Cables run fore and aft through a vehicle's hull and need rungs to be tied to. You have one rung to design; six go into each hull, sixty a year.

It crosses between two steel side plates whose outer faces are 344 mm apart, each 3.42 mm thick. Its ends pass through slots of 16.4 x 3.82 mm in the plates and are welded there from outside. Measure from the middle of the hull.

Bundles of 4 to 15 mm lie on top of the rung or hang under it. They must be tied at any multiple of 12 mm, out to 120 mm on either side, with ordinary ties 4.8 mm wide. Take 20 N on one rung when the vehicle hits a bump. The hull is closed but can be damp.

A flat bar with a row of slots gives a tie something to go round, with no clips to fit. It is laser cut from mild steel, which welds to the side plates, and is coated together with the hull.

The bar is 16 x 3.42 mm, which leaves 0.4 mm of play in the plates' slots. At 342 mm long, each end stops 1 mm short of the outer face, and the weld fills that step.

Twenty-two slots at a pitch of 12 mm leave bridges 8 mm wide, centred at 0, ±12 and so on to ±120. Each slot is 7 mm across the bar, so a 4.8 mm tie passes flat, and 4 mm along it.

At a slot 9 mm of width remain. Twenty newtons in the middle of a 337 mm span give 1.7 N m, or 96 MPa even if the welded ends are taken as free.

The model, in CadQuery:

```python
"""Tie bar."""

import cadquery as cq

HULL_HALF = 172
SIDE_T = 3.42
ROOT_GAP = 1
TIE_BAR = (16, SIDE_T)
TIE_SLOT, TIE_PITCH, TIE_SLOTS = (4, 7), 12, 22

slots = (
    cq.Workplane("XY")
    .rarray(TIE_PITCH, 1, TIE_SLOTS, 1)
    .rect(*TIE_SLOT)
    .extrude(TIE_BAR[1])
    .edges("|Z")
    .fillet(1)
)

# a tie goes round the bridge between two slots
bar = (
    cq.Workplane("XY")
    .rect(2 * (HULL_HALF - ROOT_GAP), TIE_BAR[0])
    .extrude(TIE_BAR[1])
    .cut(slots)
)

result = bar
```
